A 3.3 g lithium pouch cell lies under the circuit board of a palm-sized quadcopter, in an open cage. Something has to hold it to the board during assembly and stop it rattling afterwards.

- Board's underside: z = 0. Cell's top face: z = -3.0 once the cage is closed below it.
- Place: centred 3.6 mm to +x and 0.4 mm to -y of the board's centre.
- The cell hangs from this part while board and cell are lowered into the cage.
- The pouch is soft foil, so no hard point may press on it, also in a 1 m fall.
- Needed: 200,000 a year, fitted by hand.

The gap is 3.0 mm and the pouch must not be pressed hard, so the piece is soft foam with adhesive on both faces. At 4 mm free thickness it is squeezed by a quarter when the cage closes. It therefore keeps pushing the cell down onto the cage floor, even if the gap comes out a few tenths larger.

The pad measures 5 x 6 mm. Hanging from it, the cell pulls with 0.0033 x 9.81 = 0.03 N over 30 mm², about 0.001 MPa, which is little for a tape adhesive. Die cutting from sheet suits a flat outline, and the 0.5 mm corner rounds leave no sharp corners to peel.

CAD program (CadQuery, mm):

```python
"""Cell pad, at its free thickness. Its own origin is the middle of the face on the cell; the face at z = 4 goes on the board's underside."""

import cadquery as cq

CELL_PAD = (5, 6, 4)
PAD_CORNER = 0.5


def foam_pad(length, width, thick):
    return (
        cq.Workplane("XY")
        .box(length, width, thick, centered=(True, True, False))
        .edges("|Z")
        .fillet(PAD_CORNER)
    )


result = foam_pad(*CELL_PAD)
```
